- Two 8 mm steel plates stand 20 mm apart in a clamp's body. This piece sets them in line with each other and takes the screws that hold the body together.
- Plates: ground 10 mm holes, in which the piece must sit without play. Their outer faces are 36 mm apart, and a cover plate lies flat on each.
- Screws: one M6 from each side, reaching 8.2 to 9.2 mm from the middle plane.
- Load: up to 2 kN of shear between the plates, besides the screws' pull.
- Between the plates, two of the seven also hold an aluminium block, by a 10 mm hole or slot. The other five pass freely through 10.2 mm holes in aluminium plates.
- Closed in, lightly greased.
- 7,000 a year, seven in each clamp.

The piece has to locate and fasten in the same place, so it is a ground pin with a thread in each end. At 10.03 mm it is 0.03 mm tight in both plates. Its length of 35.6 mm leaves each end 0.2 mm below the plate's face, so the screws clamp the cover plates and not the pin.

It is turned from 42CrMo4, drilled through at 5 mm and tapped M6 for 12 mm from each end, which leaves room beyond the screw tips. The shear planes cross the threaded part, where the ring has 79 - 28 = 51 mm² of section: 2,000 / 51 = 39 MPa. Bending across the 20 mm gap weighs more: 2,000 x 10 = 20,000 N mm on a section modulus of 85 mm³ gives 235 MPa. A screw's pull of 10 kN, about the most for an M6 of class 8.8, adds 10,000 / 51 = 196 MPa. Together that is 431 MPa, so the bar must be bought toughened; it then yields at 750 MPa or more. The outside is ground centreless, which suits 7,000 plain cylinders, and a lead-in at each end starts it in the hole.

CAD program (OpenSCAD, mm):

```openscad
// Dowel, from its lower end at z = 0; the plates' middle plane is at z = 17.8.

$fn = 96;

EDGE = 0.4;  // broken edges
LEAD = 0.5;  // lead-in of the pin's ends, on the radius
PRESS = 0.03;
DRILL = [[3, 2.5], [4, 3.3], [5, 4.2], [6, 5], [10, 8.5], [12, 10.2]];
GUIDE_T = 8;
CORE_T = 10;
INSIDE = CORE_T + GUIDE_T;  // middle plane to the inner face of a cover plate
DOWEL_D = 10;
DOWEL_L = 2 * INSIDE - 0.4;
DOWEL_THREAD = 12;
STACK_M = 6;
eps = 0.01;

// A pin about z = 0, with a lead-in at each end.
module pin(d, half) {
    r = d / 2;
    rotate_extrude()
        polygon([
            [0, -half], [r - LEAD, -half], [r, 2 * LEAD - half],
            [r, half - 2 * LEAD], [r - LEAD, half], [0, half]
        ]);
}

// A hole from z = 0 upward, drilled through and tapped from each end.
module tapped_both_ends(d, thread, length) {
    drill = lookup(d, DRILL);
    half = [
        [drill / 2, thread], [d / 2, thread], [d / 2, EDGE],
        [d / 2 + EDGE + eps, -eps], [0, -eps]
    ];
    rotate_extrude()
        polygon(concat(
            half,
            [for (i = [len(half) - 1 : -1 : 0]) [half[i][0], length - half[i][1]]]
        ));
}

difference() {
    translate([0, 0, DOWEL_L / 2])
        pin(DOWEL_D + PRESS, DOWEL_L / 2);
    tapped_both_ends(STACK_M, DOWEL_THREAD, DOWEL_L);
}
```
